An operator rests both forearms on two pads in front of a control console. A horizontal member carries the pads between two height-adjustable uprights. Measure along it from its middle.

- The uprights meet it from below at ±432 mm. Their section is 69 x 37.2 mm, with the long side across the member. They are aluminium and stay joined to it for good.
- The pads are centred at ±254 mm. Each is fixed from below by two M5 screws, 80 mm either side of its centre, into a plate on top.
- The forearms press down with 300 N, at times all on one pad.
- It should not sag visibly, by more than 0.5 mm with the load shared.
- Worn pads must be replaceable.
- The operator's knees are underneath, so keep it shallow: 50 mm at most.
- 20 a year, painted.

A shallow member that carries two pads and takes welds is simplest as a standard rectangular tube: 6063-T6, 76.2 x 38.1 mm with 3.175 mm walls, sawn to 912 mm. Its width covers the 69 mm uprights and leaves a margin for the weld. At each end it runs 24 mm past their centres.

With all 300 N on one pad, 178 mm from its upright, the moment is 42 N m. Divided by 8,660 mm³ this is 5 MPa, and the drilled sections see no more. The metal softened by welding can take that easily. With the load shared, the middle sags by about 0.2 mm.

Each pad screw has a 5.5 mm hole in the top wall and an 11 mm hole below it in the bottom wall. Screw and key pass through the lower one, so a pad comes off without dismantling the armrest. The holes are drilled in a jig, and the tube is powder coated after welding.

The model, in FreeCAD:

```python
"""Beam."""

import FreeCAD as App
import Part
from FreeCAD import Vector

LEG_D = 76.2
TUBE_WALL = 3.175
BEAM_H = 38.1
BEAM_L = 912
PAD_Y = 254
PAD_SCREWS = (-80, 80)
CLEARANCE = {2: 2.4, 2.5: 2.9, 3: 3.4, 4: 4.5, 5: 5.5, 6: 6.6, 8: 9, 10: 11}
Z = Vector(0, 0, 1)


def hole(shape, d, at, way, depth):
    return shape.cut(Part.makeCylinder(d / 2, depth, Vector(*at), way))


beam = Part.makeBox(LEG_D, BEAM_L, BEAM_H, Vector(-LEG_D / 2, -BEAM_L / 2, -BEAM_H / 2))
beam = beam.makeFillet(TUBE_WALL, [e for e in beam.Edges if abs(e.Length - BEAM_L) < 1e-6])
beam = beam.cut(
    Part.makeBox(
        LEG_D - 2 * TUBE_WALL,
        BEAM_L + 2,
        BEAM_H - 2 * TUBE_WALL,
        Vector(-LEG_D / 2 + TUBE_WALL, -BEAM_L / 2 - 1, -BEAM_H / 2 + TUBE_WALL),
    )
)
for y in (-PAD_Y, PAD_Y):
    for v in PAD_SCREWS:
        beam = hole(beam, CLEARANCE[5], (0, y + v, BEAM_H / 2), Z * -1, TUBE_WALL)
        beam = hole(beam, 11, (0, y + v, -BEAM_H / 2), Z, TUBE_WALL)  # lets the screw in

result = beam
Part.show(result)
```
